- Gives a small classroom robot its grip on lino, wood and table tops.
- Wheel rim: 41.5 across and 7 wide, with a V groove 4 wide and 1.5 deep round its middle. The tyre goes on by hand and must not creep off.
- With the tyre fitted, the axle should stand about 25 above the floor.
- The robot's side wall is 4.6 inboard of the tyre's middle plane.
- Each tyre normally carries 0.7 N, and 30 N when a child leans on the robot.
- The robot turns on the spot and pushes a load that slides sideways. This needs a friction of at least 0.55.
- 6,000 a year, used indoors.

Grip at a very light load decides the material: silicone is soft and holds well on smooth floors. Whether it reaches 0.55 on a dusty one has to be tested.

The bore is 40.5, so the tyre is stretched by 1 mm, or 2.5 %, and clamps itself to the rim. A V bead, 4 wide and 1.5 high, sits in the groove and stops it from walking off sideways. Neither glue nor a tool is needed.

The outside is 49.6 across as moulded and grows a little when stretched, which brings the axle to about 25. The crown is round, with a radius of 3.5, so only a narrow band touches the floor and scrubs little when the robot spins. Forty cross grooves, 0.5 deep and about 1 wide, form the tread. The section is alike on both sides, so a two-plate mould parts it in the middle plane and it fits either way round.

The model, in build123d:

```python
"""Tyre."""

from build123d import *

TYRE_D = 49.6
TYRE_W = 7
TREADS, TREAD_GAP, TREAD_DEPTH = 40, 2.2, 0.5  # the gap in degrees
DISC_D = 41.5
BEAD_W, BEAD_H = 4, 1.5  # the tyre's bead in the rim's groove
TYRE_STRETCH = 0.5  # the tyre's bore is so much tighter a side than the rim

bore, crown = DISC_D / 2 - TYRE_STRETCH, TYRE_D / 2 - TYRE_W / 2

def section(inner, half, bead):
    with BuildSketch() as shape:
        with BuildLine():
            ThreePointArc((crown, -half), (crown + half, 0), (crown, half))
            ridge = [(inner, BEAD_W / 2), (inner - BEAD_H, 0), (inner, -BEAD_W / 2)] if bead else []
            Polyline((crown, half), (inner, half), *ridge, (inner, -half), (crown, -half))
        make_face()
    return shape.sketch

span = 360 / TREADS - TREAD_GAP
with BuildPart() as block:
    with BuildSketch(Plane.XZ.rotated((0, 0, -span / 2))):
        add(section(bore, TYRE_W / 2, False))
    revolve(axis=Axis.Z, revolution_arc=span)
with BuildPart() as tyre:
    with BuildSketch(Plane.XZ):
        add(section(bore, TYRE_W / 2 - TREAD_DEPTH, True))
    revolve(axis=Axis.Z)
    with PolarLocations(0, TREADS):
        add(block.part)

result = tyre.part
```
